This piece carries two resin tanks and a solvent flush unit over a pump bay.

Datum: x from the left runner's centre line, y from the frame's front, in mm.

- Runners 40 wide at x 0 and 388; M5 threads on both at y 415, 735, 1075.
- Room: x -23 to 411, y 305 to 1156.
- Tank A: 280 diameter at (162, 495), 600 N; flange 344, four M6 at radius 163, from 38° at 90°.
- Tank B: 220 at (155, 965), 400 N; flange 284, four M6 at radius 133, from 26°.
- Solvent pot: 124 diameter at (298, 730); two M5, 156 apart along y.
- Valves at (333, 890): two M5, 96 apart along y.
- Bushes for 36 mm holes: (41, 835), (88, 730), (143, 730), (198, 730), (58, 330), (333, 1030).
- M4 earth point underneath: (58, 680).
- Tanks, pot and valves are fitted from above.
- 120 a year.

Nearly everything here is a hole in a flat plate, so the deck is one laser-cut sheet of 3.04 mm S235, 429 x 846.5 mm, powder coated. It has no bends, and one cutting program holds every position.

The heaviest load is tank A. Its flange overlaps the left runner and ends 34 mm short of the right one. If half of its 600 N crosses that gap on a strip 150 mm wide, the stress is 300·34/(150·3.04²/6) = 44 MPa. Tank B is lighter, but its flange ends 71 mm short of the right runner, and the same strip then sees 200·71/(150·3.04²/6) = 61 MPa. That is the worst case, and about a quarter of the 235 MPa at which S235 yields.

The tank openings are 284 and 224 mm, 2 mm clear all round, so the tanks drop in and their flanges hide the gap. The pot's opening is 126 mm.

Since tanks, pot and valves are fitted from above, the deck brings its own threads: 8.7 mm holes take clinch nuts M6 for the tanks, and 6.4 mm holes take M5 ones for pot and valves. A 3.99 mm hole takes the earth stud. Six 5.5 mm holes fix the deck to the runners.

CAD program (build123d, mm):

```python
"""Tank deck. Its x = 0 is tank A's centre, 162 mm right of the left runner's centre line; y runs from the frame's front, and z = 0 is the top face."""

from math import cos, radians, sin, tan
from build123d import *

RIGHT = (1, 0, 0)
BACK = (0, 1, 0)
UP = (0, 0, 1)
CUT = Mode.SUBTRACT
BOTH = (-1, 1)
PLATE_3 = 3.04
TUBE = 40
CLEAR = {3: 3.4, 4: 4.5, 5: 5.5, 6: 6.6, 10: 11}
CLINCH = {4: (5.4, 7.9, 2), 5: (6.4, 8.7, 2), 6: (8.7, 11, 4)}  # hole, body, height
STUD_HOLE = 3.99
WIDTH = 1450
DEPTH = 1150
MID_Y = DEPTH / 2
BAY_RUNNER_X = 1042
RUNNER_HOLES = (-500, -160, 160, 500)
HOOD_GAP = 3
GROMMET_HOLE = 36
CONSOLE_D = 305
TANK_X = 1204
TANK_AT = ((TANK_X, 495), (TANK_X - 7, 965))
TANK_R = (140, 110)
RING_SCREW_OUT = 23
DECK_GROMMETS = [(1083, 835), (1130, 730), (1185, 730), (1240, 730), (1100, 330), (1375, 1030)]
DECK_EARTH = (1100, 680)
POT_AT = (1340, 730)
POT_D = 124
POT_HOLES = 156
FLUSH_VALVES_AT = (1375, 890)
AIR_VALVE_HOLES = 96
FLUSH_FEET = [(x, y + i * holes / 2) for (x, y), holes in ((POT_AT, POT_HOLES), (FLUSH_VALVES_AT, AIR_VALVE_HOLES)) for i in BOTH]


def at(point=(0, 0, 0), z=UP, x=None):
    """The place at point whose own z and x run the ways given."""
    return Location(Plane(point, x or (BACK if abs(Vector(z).X) > 0.99 else RIGHT), z))


def polar(r, angle, z=0):
    return (r * cos(radians(angle)), r * sin(radians(angle)), z)


def block(x, y, z, mode=Mode.ADD):
    """A box between the limits given for each axis."""
    with Locations((sum(x) / 2, sum(y) / 2, sum(z) / 2)):
        Box(*(abs(b - a) for a, b in (x, y, z)), mode=mode)


def drill(d, points, depth, face=UP, blind=False):
    """Holes into the face that looks the way given; blind ones end in the drill's point."""
    with Locations(*[at(p, face) for p in points]):
        Cylinder(d / 2, depth, align=(Align.CENTER, Align.CENTER, Align.MAX), mode=CUT)
        if blind:
            with Locations((0, 0, -depth)):
                Cone(0, d / 2, d / 2 / tan(radians(70)), align=(Align.CENTER, Align.CENTER, Align.MAX), mode=CUT)


RING_SCREWS = [[polar(r + RING_SCREW_OUT, turn + 90 * k) for k in range(4)] for r, turn in zip(TANK_R, (38, 26))]
TANK_DECK_SCREWS = [(x, MID_Y + y) for x in (BAY_RUNNER_X, WIDTH - TUBE / 2) for y in RUNNER_HOLES[1:]]

with BuildPart() as deck:
    block((BAY_RUNNER_X - TUBE / 2 + 0.5 - TANK_X, WIDTH + HOOD_GAP / 2 - TANK_X), (CONSOLE_D + 1.5, DEPTH + HOOD_GAP), (-PLATE_3, 0))
    for (x, y), r, ring in zip(TANK_AT, TANK_R, RING_SCREWS):
        drill(2 * r + 4, [(x - TANK_X, y, 0)], PLATE_3)
        drill(CLINCH[6][0], [(x - TANK_X + u, y + v, 0) for u, v, _ in ring], PLATE_3)
    drill(STUD_HOLE, [(DECK_EARTH[0] - TANK_X, DECK_EARTH[1], 0)], PLATE_3)
    drill(CLEAR[5], [(x - TANK_X, y, 0) for x, y in TANK_DECK_SCREWS], PLATE_3)
    drill(GROMMET_HOLE, [(x - TANK_X, y, 0) for x, y in DECK_GROMMETS], PLATE_3)
    drill(POT_D + 2, [(POT_AT[0] - TANK_X, POT_AT[1], 0)], PLATE_3)
    drill(CLINCH[5][0], [(x - TANK_X, y, 0) for x, y in FLUSH_FEET], PLATE_3)

result = deck.part
```
